Keep a small camshaft from leaving its cross hole in a spindle that turns at 6,000 rpm. The camshaft must still turn freely by 200°.

The spindle is 38 mm in diameter. Beside the camshaft, running back along the spindle, it has a slot 8.5 mm wide whose flat floor lies 16.5 mm from the spindle's axis. Nothing may stand out of the 38 mm circle, because a fixed cover passes 0.6 mm outside it. The slot runs out 26.5 mm from the camshaft's axis, 0.5 mm short of a gear. An M3 hole is tapped through the slot's floor, 15.5 mm from the camshaft's axis, into a bore 4 mm below.

The camshaft has an 18 mm journal that ends in a shoulder 16.4 mm from the spindle's axis. Above the shoulder a 13.6 mm rim continues outward. The outward force is under 50 N. The part works in grease and comes out for service.

The force is small and the room is tight, so this is a flat plate 2 mm thick, milled from pre-toughened 42CrMo4 bar. It needs no hardening.

It is 8.4 mm wide and lies in the slot, which stops it from turning. Its top corners come to √(18.5² + 4.2²) = 18.97 mm from the spindle's axis, just inside the 19 mm allowed. A thicker plate of this width would stand out.

A 4 mm tongue with a round end reaches over the journal's shoulder by about 2 mm. It stops 0.2 mm from the rim, and 0.1 mm of play above the shoulder lets the camshaft turn. The plate runs back to 26.2 mm, short of the gear. One countersunk M3 screw, 15.5 mm from the camshaft's axis, holds it flush and is secured with thread lock.

CAD program (build123d, mm):

```python
"""Cam retainer.

The origin lies on the camshaft's axis at the slot's floor, 16.5 mm from the spindle's axis; z points outward.
CAM_X, TOE, SHOULDER and RETAINER_SCREW count along the spindle from a point 7.5 mm behind the camshaft's axis.
"""

from build123d import *

GEAR_SHIM = (22, 32, 0.5)
TOE = 19.5
SHOULDER = TOE - GEAR_SHIM[2]
CAM_X = -7.5
JOURNAL_D = 18
RIM_D = 13.6
RETAINER_W = 8.5
RETAINER_T = 2
RETAINER_SCREW = 8
TONGUE_W = 4


def retainer_outline():
    """In the camshaft's plane: x runs back along the spindle."""
    with BuildSketch() as outline:
        with Locations((JOURNAL_D / 2 + 2, 0)):
            Rectangle(SHOULDER - 0.3 - CAM_X - JOURNAL_D / 2 - 2, RETAINER_W - 0.1, align=(Align.MIN, Align.CENTER))
        with Locations((RIM_D / 2 + 0.2, 0)):  # the tongue lies over the camshaft's shoulder
            SlotOverall(10, TONGUE_W, align=(Align.MIN, Align.CENTER))
        fillet([v for v in outline.vertices().group_by(Axis.X)[-2] if abs(v.Y) < TONGUE_W], 1.6)
    return outline.sketch


with BuildPart() as retainer:
    add(extrude(retainer_outline(), RETAINER_T, mode=Mode.PRIVATE))
    with Locations((RETAINER_SCREW - CAM_X, 0, RETAINER_T)):
        CounterSinkHole(1.7, 3.4, RETAINER_T, 90)

result = retainer.part
```
